- Protects one arm tip of a racing quadcopter, where the motor stands, against knocks on the ground.
- Datum: motor axis, at the plate's top face. The plate is 4 mm thick.
- Two horns of the plate reach 21 mm from the axis at 0° and 90°. They are 6.6 mm wide at the tip and widen inward by 8 to 14° a side.
- The arm, 9.8 mm wide at the axis, leaves at 225°. A 4.8 mm brace leaves at 249°, its centreline 6.2 mm from the axis on the 0° side.
- The motor is screwed on after the guard. Its 21 mm boss must seat on bare plate; its rim, 27.4 mm across, then passes 1.3 mm above the plate.
- The motor breathes from below at 45°, 135° and 315°. Its screws lie at 0°, 90° and 270°.
- Outdoors: grass, dust, a warm motor.
- 600 a year.

The guard has to follow an odd outline, stay out of the motor's clamp and still not rattle. I make it a cap, printed in PA12 powder, which needs no supports and no tool for 600 a year. The cap follows the plate's edge with 0.3 mm of play and a 1.65 mm wall that ends 0.8 mm below the plate, so a knock on the plate's edge meets nylon first.

A 1 mm skin lies on top, with a 21.6 mm window for the boss. That leaves 0.3 mm under the rim, so the boss still seats if the skin prints up to 0.3 mm thick of size. Three pips at radius 12.2 mm take up the gap. They are printed 0.4 mm too tall, and the rim crushes them to 1.3 mm above the plate, which holds the guard down without screws.

The wall needs such room too. From about 162° to 190° the plate's edge runs in under the boss, and if the wall beside it ended level with the plate's top, a wall printed only 0.1 mm high would keep the boss off the plate. So the 21.6 mm window is cut on down into this wall, to 0.5 mm below the plate's top. The wall still covers the other 3.5 mm of the plate's edge there.

The gap alone would choke the motor, so 9 mm airways cut the skin in the three inlet directions. Two of them go 1.5 mm down into the wall between and beside the horns. Toward arm and brace the cap is cut open.

The model, in CadQuery:

```python
"""Guard A, its pips drawn as the motor's rim leaves them. For the print, set pip_d to 1.1 and pip_h to BOSS_H + 0.4."""

import math
import cadquery as cq

DIAGONAL = 275
MOTOR_XY = DIAGONAL / 2 / math.sqrt(2)
ARM_ROOT_W, ARM_TIP_W = 16.8, 9.8  # at the centre and at the motor axis
BRACE_W, BRACE_X, BRACE_ANGLE = 4.8, 66, 21.3
BODY_HALF_W = 21
HORN_REACH, HORN_TIP_W, HORN_TAPER = 21, 6.6, 8
PRINT_PLAY = 0.3  # added to printed holes and pockets
MOTOR_SCREW_ANGLES = (0, 90, 270)
GUARD_SKIN, GUARD_WALL, GUARD_PLAY, GUARD_H = 1, 1.65, PRINT_PLAY, 5.8
GUARD_ARM_END, GUARD_BRACE_END, GUARD_EDGE_R = 12.5, 14.5, 0.7
AIRWAY_W, AIRWAY_DROPS = 9, (0, 1.5, 1.5)  # under each of the motor's inlets, and how far below the plate's top
WINDOW_DROP = 0.5  # how far the boss's window goes below the plate's top, into the wall that runs in under the boss
PIP_D, PIP_R = 1.6, 12.2  # three pips on the skin, which the motor's rim crushes as its boss seats
BOSS_D, BOSS_H = 21, GUARD_SKIN + PRINT_PLAY  # stands on the plate, which takes the screws' clamp and the stator's heat
LEAD_ANGLE = 225
INLET_ANGLES = [LEAD_ANGLE + turn for turn in (90, 180, 270)]


def polar(radius, angle):
    return cq.Vector(radius * math.cos(math.radians(angle)), radius * math.sin(math.radians(angle)), 0)


def outline(corners):
    """A polygon through corners (x, y, radius), each rounded by its radius."""
    area = sum(a[0] * b[1] - b[0] * a[1] for a, b in zip(corners, corners[1:] + corners[:1]))
    points = [cq.Vector(x, y, 0) for x, y, _ in (corners if area > 0 else corners[::-1])]
    face = cq.Face.makeFromWires(cq.Wire.makePolygon(points, close=True))
    for x, y, radius in corners:
        if radius:
            nearest = min(face.Vertices(), key=lambda v: math.dist(v.toTuple(), (x, y, 0)))
            face = face.fillet2D(radius, [nearest])
    return face.outerWire()


def corner(line, other, radius):
    """Where two lines, each through two points, meet."""
    a, b, c, d = (cq.Vector(p) for p in (*line, *other))
    meet = a + (b - a) * ((c - a).cross(d - c).z / (b - a).cross(d - c).z)
    return meet.x, meet.y, radius


def plate_quarter():
    """The rear right quarter of the plate: the corners of its edge."""
    motor = cq.Vector(MOTOR_XY, MOTOR_XY, 0)
    arm_front = (polar(ARM_ROOT_W / 2, 135), motor + polar(ARM_TIP_W / 2, 135))
    start = cq.Vector(BRACE_X, 0, 0) + polar(BRACE_W / 2, -BRACE_ANGLE)
    brace_out = (start, start + polar(1, 90 - BRACE_ANGLE))
    tips = [motor + polar(HORN_REACH, a) + polar(side * HORN_TIP_W / 2, a + 90) for a in (90, 0) for side in (1, -1)]
    flanks = [(p, p + polar(1, a)) for p, a in zip(tips, (90 - 1.4 * HORN_TAPER, 90 + HORN_TAPER, -HORN_TAPER, 1.7 * HORN_TAPER))]
    return [
        corner(((0, BODY_HALF_W), (1, BODY_HALF_W)), arm_front, 8),
        corner(arm_front, flanks[0], 28),
        (tips[0].x, tips[0].y, 2),
        (tips[1].x, tips[1].y, 2),
        corner(flanks[1], flanks[2], 5),
        (tips[2].x, tips[2].y, 2),
        (tips[3].x, tips[3].y, 2),
        corner(flanks[3], brace_out, 14),
        corner(brace_out, ((0, 0), (1, 0)), 10),
    ]


pip_d = PIP_D
pip_h = BOSS_H

pad = [(x - MOTOR_XY, y - MOTOR_XY, r) for x, y, r in plate_quarter()]
pad = outline([(*pad[0][:2], 0), *pad[1:-1], (*pad[-1][:2], 0)])
arm_end, far = polar(GUARD_ARM_END, LEAD_ANGLE), 2 * HORN_REACH
back = (arm_end, arm_end + polar(1, LEAD_ANGLE + 90))

cap = (
    cq.Workplane(obj=pad)
    .toPending()
    .offset2D(GUARD_PLAY + GUARD_WALL)
    .extrude(-GUARD_H)
    .translate((0, 0, GUARD_SKIN))
    .faces(">Z")
    .edges()
    .fillet(GUARD_EDGE_R)
)
cap = cap.cut(cq.Workplane(obj=pad).toPending().offset2D(GUARD_PLAY).extrude(-GUARD_H))

extent = [
    corner(back, ((0, -GUARD_BRACE_END), (1, -GUARD_BRACE_END)), 0)[:2],
    (far, -GUARD_BRACE_END),
    (far, far),
    corner(back, ((0, far), (1, far)), 0)[:2],
]
cap = cap.intersect(cq.Workplane("XY").polyline(extent).close().extrude(GUARD_H, both=True))

cap = cap.cut(
    cq.Workplane("XY", origin=(0, 0, -WINDOW_DROP))
    .circle(BOSS_D / 2 + PRINT_PLAY)
    .extrude(GUARD_SKIN + WINDOW_DROP)
)
cap = cap.union(
    cq.Workplane("XY")
    .pushPoints([polar(PIP_R, angle) for angle in MOTOR_SCREW_ANGLES])
    .circle(pip_d / 2)
    .extrude(pip_h)
)
for angle, drop in zip(INLET_ANGLES, AIRWAY_DROPS):
    cap = cap.cut(
        cq.Workplane("XY", origin=(0, 0, -drop))
        .box(far, AIRWAY_W, GUARD_H, centered=(False, True, False))
        .rotate((0, 0, 0), (0, 0, 1), angle)
    )

result = cap
```
